- Top deck of a quadcopter's body: it clamps four arms from above and carries boards and a cover.
- Datum: body centre, nose toward -y.
- Arms: 10 mm square tubes on the 45 degree diagonals, from 50 mm outward, each held by an M2.5 bolt at 70 mm.
- Spacers below: M2 at 82.5 mm out, 6.8 mm to each side of every arm's line; M2.5 at (±44.3, ±31).
- Cover: M2.5 posts at (±29, ±35); M2 nose screws at (±11.6, -80), under a tongue that ends at y = -83.
- M3 boards on 30.5 and 45 mm squares; M3 camera holes at (±17, -65). Motor leads come up at the centre.
- A hard touchdown presses each arm bolt inward with about 610 N.
- Used outdoors in the dry; low cost counts. 500 a year.

The plate is broad, flat and full of holes, so it is drilled and routed from sheet. Phenolic laminate keeps it cheap; carbon would be far stiffer at a higher price.

Compression sets the thickness. At 2 mm, buckling is estimated at about 800 N an arm, still to be tested. At 1.5 mm it would fall with the cube of the thickness to about 340 N, below the 610 N that arrive. The bolt holes are loaded hard too: 610 / (2.5 x 2) = 122 MPa.

Each arm gets an ear that reaches 86 mm, just past the outer spacers, and widens toward the body from 19.4 mm. The corners where ears, body and nose meet are rounded to 4 mm, which a router can cut and which avoids sharp notches. The nose runs out to 83 mm to carry the cover's tongue. The central opening is 28 mm across and leaves 6 mm of laminate to the nearest board holes.

CAD program (OpenSCAD, mm):

```openscad
// Upper plate.

$fn = 96;

UPPER_SHEET = 2;  // thrust and landings press the upper plate together, and it must not buckle
HOLE_M2 = 2.2;
HOLE_M25 = 2.7;
HOLE_M3 = 3.2;
ARM_ANGLES = [45, 135, 225, 315];
ROOT_BOLT = 70;
WAIST = 80;
BODY_LENGTH = 92;
EAR_END = 86;
EAR_WIDTH = 19.4;
EAR_TAPER = 6.5;
EAR_CORNER = 4.5;
EAR_BLEND = 4;
EAR_SPACER_STATION = 82.5;
EAR_SPACER_OFFSET = 6.8;
SIDE_SPACER = [44.3, 31];
NOSE = 83;
NOSE_WIDTH = 30.5;
NOSE_TAPER = 35;
NOSE_CORNER = 5;
NOSE_SCREWS = [for (x = [-11.6, 11.6]) [x, -80]];
CAMERA_HOLES = [for (x = [-17, 17]) [x, -65]];
BOARD_PATTERN = 30.5;  // standard flight controller squares, M3
LARGE_BOARD_PATTERN = 45;
WIRE_OPENING = 28;
POST_GRID = [58, 70];
eps = 0.01;

function polar(radius, angle) = radius * [cos(angle), sin(angle)];

function grid(width, length) = [for (j = [-1, 1], i = [-1, 1]) [i * width / 2, j * length / 2]];

EAR_SPACERS = [for (angle = ARM_ANGLES, side = [-1, 1])
    polar(EAR_SPACER_STATION, angle) + polar(side * EAR_SPACER_OFFSET, angle + 90)];
SIDE_SPACERS = grid(2 * SIDE_SPACER[0], 2 * SIDE_SPACER[1]);
ROOT_BOLTS = [for (angle = ARM_ANGLES) polar(ROOT_BOLT, angle)];
POSTS = grid(POST_GRID[0], POST_GRID[1]);

module round_corners(radius) {
    offset(r = radius) offset(delta = -radius) children();
}

module blend_roots(radius) {
    offset(r = -radius) offset(delta = radius) children();
}

module holes(points, diameter) {
    for (point = points)
        translate(point) circle(d = diameter);
}

module ear() {
    flare = EAR_END * tan(EAR_TAPER);
    round_corners(EAR_CORNER)
        polygon([
            [0, -EAR_WIDTH / 2 - flare],
            [EAR_END, -EAR_WIDTH / 2],
            [EAR_END, EAR_WIDTH / 2],
            [0, EAR_WIDTH / 2 + flare]
        ]);
}

module nose() {
    root = NOSE_WIDTH / 2 + (NOSE - BODY_LENGTH / 2) * tan(NOSE_TAPER);
    // only the tips are rounded; the root stays full width where it runs into the ears
    hull() {
        round_corners(NOSE_CORNER)
            polygon([
                [-NOSE_WIDTH / 2, -NOSE],
                [NOSE_WIDTH / 2, -NOSE],
                [root, -BODY_LENGTH / 2],
                [-root, -BODY_LENGTH / 2]
            ]);
        translate([-root, -BODY_LENGTH / 2]) square([2 * root, eps]);
    }
}

// The body with its four ears, the nose, and the holes for spacers, arm bolts, posts and the smaller board square.
module centre_plate_outline() {
    difference() {
        blend_roots(EAR_BLEND) union() {
            square([WAIST, BODY_LENGTH], center = true);
            for (angle = ARM_ANGLES)
                rotate(angle) ear();
            nose();
        }
        holes(EAR_SPACERS, HOLE_M2);
        holes(concat(SIDE_SPACERS, ROOT_BOLTS, POSTS), HOLE_M25);
        holes(grid(BOARD_PATTERN, BOARD_PATTERN), HOLE_M3);
    }
}

linear_extrude(height = UPPER_SHEET)
    difference() {
        centre_plate_outline();
        circle(d = WIRE_OPENING);
        holes(NOSE_SCREWS, HOLE_M2);
        holes(concat(grid(LARGE_BOARD_PATTERN, LARGE_BOARD_PATTERN), CAMERA_HOLES), HOLE_M3);
    }
```
